Job: guide one end of a moving bridge along a steel rail on a 10 µm air film, held to the rail by magnets. Quantity: 40 a year, for a cleanroom without oil.

Datum: rail face (x 0), bridge centre line (y 0), granite (z 0).

- Bridge end face: x 30.
- Flexible joint: bolts to the shoe's back at x 29, on a flange 26 mm wide from z 26 to 54. The flange has four M4 threads, at y ±7, z 37 and 49, and two holes for 4 mm dowels, at y ±9.5, z 43. It pivots at z 31.
- Air, 5.5 bar: through a floating 5.8 mm tube at y 30, z 8, which ends at x 12.5. Its O-ring, 1 mm thick on a 4.5 mm groove, sits at x 15.
- Two magnet holders: M32 × 1.5, 23.5 mm long, with a 10 mm hexagon 5 mm long behind. Each pulls about 490 N with 0.13 mm to the rail. They are trimmed with a thin spanner while the shoe floats, then locked.
- Stop arms: at y ±119 in the worst case.
- Encoder tape on the rail: from z 63.5 up.

The carriage motor adds or takes away up to 298 N.

The magnets' 980 N is 3.3 times the motor's 298 N, so the film stays loaded in both directions. What could spoil a 10 µm film is the shoe bending under that pull. I therefore put each magnet at y ±65, midway between two pads centred at about 30 and 100 mm.

The four pads are 58 mm high and 142 mm long together. With the motor pushing toward the rail they carry 980 + 298 = 1278 N, and 1278 N / 8236 mm² = 0.16 MPa, well under the 0.55 MPa supply. Each seats three 0.1 mm orifice inserts, spread about z 31, the height of magnets and pivot. Between the pads the face is 0.5 mm lower.

The shoe is 234 mm long, which leaves 2 mm to each stop arm. Its middle is 29 mm thick for the joint and the air tube. The ends are only 24 mm thick, so a spanner gets to the holders' hexagons in front of the bridge.

It is milled from 6061-T6, with straight drilled air passages closed by plugs, then hard anodised and lapped on the pads.

The part in FreeCAD (millimetres):

```python
"""Guide shoe. Four guide pads on x = 0. The back is stepped, so that a spanner reaches each magnet's holder with the shoe afloat on its rail."""

import FreeCAD as App
import Part
from FreeCAD import Vector

DOWN = Vector(0, 0, -1)
LEFT = Vector(-1, 0, 0)
RIGHT = Vector(1, 0, 0)
FRONT = Vector(0, -1, 0)
BOTH = (-1, 1)
CLEARANCE = {3: 3.4, 4: 4.5, 5: 5.5, 6: 6.6, 10: 11}
COUNTERBORE = {3: 6, 4: 7.5, 5: 9.5, 6: 11, 10: 18}
DOWEL_D = 4
DOWEL_L = 12
RELIEF = 0.5  # how much lower the face is between the pads
GALLERY_D = 4.2
PLUG_THREAD = 6.5
RESTRICTOR_L = 3
RESTRICTOR_SEAT_D = 3.05
RESTRICTOR_SUNK = 0.1
FEED_D = 2.5
SHOE_T, SHOE_END_T, SHOE_STEP_Y, SHOE_LOW_H, SHOE_TOP_H, SHOE_BEVEL = 29, 24, 44, 2, 60, 1
SHOE_PADS, SHOE_PAD_L = (30, 100), 36  # each magnet pulls midway between two pads, so the shoe stays flat within 3 microns
SHOE_L, HOLDER_Y = 234, sum(SHOE_PADS) / 2  # its ends keep 2 from the stop arms in the worst case
SHOE_PAD_YS = sorted(j * y for y in SHOE_PADS for j in BOTH)
SHOE_RELIEFS = [(a + SHOE_PAD_L / 2, b - SHOE_PAD_L / 2) for a, b in zip(SHOE_PAD_YS, SHOE_PAD_YS[1:])]
THRUST_H = (SHOE_LOW_H + SHOE_TOP_H) / 2  # pads, magnets and the flexible joint's pivot act at one height
SHOE_JET_Z, SHOE_GALLERY_X, SHOE_LINK_H = 17, 8, 8
HOLDER_D = 32
FLEXURE_H = 40
SHOE_SCREW_Y, SHOE_SCREW_Z, SHOE_SCREW_SUNK = 7, (-3, 9), 6
SHOE_DOWEL_Y, SHOE_DOWEL_Z, SHOE_DOWEL_OUT = 9.5, sum(SHOE_SCREW_Z) / 2, 5  # two dowels hold the shoe level on the flexure
JUMPER_SEAT_D = 6
JUMPER_SEAT_L = 6
JUMPER_WELL_D, JUMPER_WELL_L, JUMPER_FEED_D = 7, 11, 3
SHOE_GALLERIES = [
    *[((SHOE_GALLERY_X, y, SHOE_TOP_H), DOWN, SHOE_TOP_H - SHOE_LINK_H + 1) for y in SHOE_PAD_YS],
    ((SHOE_GALLERY_X, SHOE_L / 2, SHOE_LINK_H), FRONT, SHOE_L / 2 + SHOE_PADS[1] + 3),
]
SHOE_JETS = [((0, y, THRUST_H + k * SHOE_JET_Z), SHOE_GALLERY_X) for y in SHOE_PAD_YS for k in (-1, 0, 1)]


def block(xs, ys, zs):
    return Part.makeBox(abs(xs[1] - xs[0]), abs(ys[1] - ys[0]), abs(zs[1] - zs[0]), Vector(min(xs), min(ys), min(zs)))


def step_drill(mouth, way, *steps):
    """The room of a stepped hole along way, from (diameter, depth) of each step, the widest first."""
    start = Vector(*mouth)
    # the quarter turn keeps the seams of the walls clear of the corners where galleries cross
    return [Part.makeCylinder(d / 2, depth, start, way).rotated(start, way, 90) for d, depth in steps]


def stepped(mouths, way, *steps):
    return [room for mouth in mouths for room in step_drill(mouth, way, *steps)]


def drilled(mouths, way, d, depth):
    return stepped(mouths, way, (d, depth))


def counterbored(mouths, way, size, sunk, through):
    return stepped(mouths, way, (COUNTERBORE[size], sunk), (CLEARANCE[size], through))


def galleries(rows):
    return [room for mouth, way, length in rows for room in step_drill(mouth, way, (5, PLUG_THREAD), (GALLERY_D, length))]


def restrictor_seats(jets, way):
    return [room for mouth, depth in jets for room in step_drill(mouth, way, (RESTRICTOR_SEAT_D, RESTRICTOR_L + RESTRICTOR_SUNK), (FEED_D, depth))]


hs = (SHOE_LOW_H, SHOE_TOP_H)
shoe = block((0, SHOE_T), (-SHOE_L / 2, SHOE_L / 2), hs)
shoe = shoe.makeChamfer(SHOE_BEVEL, [e for e in shoe.Edges if abs(e.Length - SHOE_T) < 1e-6])
for ys in SHOE_RELIEFS:
    shoe = shoe.cut(block((0, RELIEF), ys, hs))
for j in BOTH:
    shoe = shoe.cut(block((SHOE_END_T, SHOE_T), (j * SHOE_STEP_Y, j * SHOE_L), hs))
shoe = shoe.cut(galleries(SHOE_GALLERIES))
shoe = shoe.cut(restrictor_seats(SHOE_JETS, RIGHT))
shoe = shoe.cut(stepped([(SHOE_T, SHOE_PADS[0], SHOE_LINK_H)], LEFT, (JUMPER_WELL_D, JUMPER_WELL_L), (JUMPER_SEAT_D, JUMPER_WELL_L + JUMPER_SEAT_L), (JUMPER_FEED_D, SHOE_T - SHOE_GALLERY_X)))
shoe = shoe.cut(drilled([(0, j * HOLDER_Y, THRUST_H) for j in BOTH], RIGHT, HOLDER_D, SHOE_END_T))
shoe = shoe.cut(drilled([(SHOE_END_T / 2, j * HOLDER_Y, SHOE_TOP_H) for j in BOTH], DOWN, 5, SHOE_TOP_H - THRUST_H))
shoe = shoe.cut(counterbored([(0, j * SHOE_SCREW_Y, FLEXURE_H + z) for j in BOTH for z in SHOE_SCREW_Z], RIGHT, 4, SHOE_SCREW_SUNK, SHOE_T))
shoe = shoe.cut(drilled([(SHOE_T, j * SHOE_DOWEL_Y, FLEXURE_H + SHOE_DOWEL_Z) for j in BOTH], LEFT, DOWEL_D, DOWEL_L - SHOE_DOWEL_OUT))

result = shoe.removeSplitter()
Part.show(result)
```
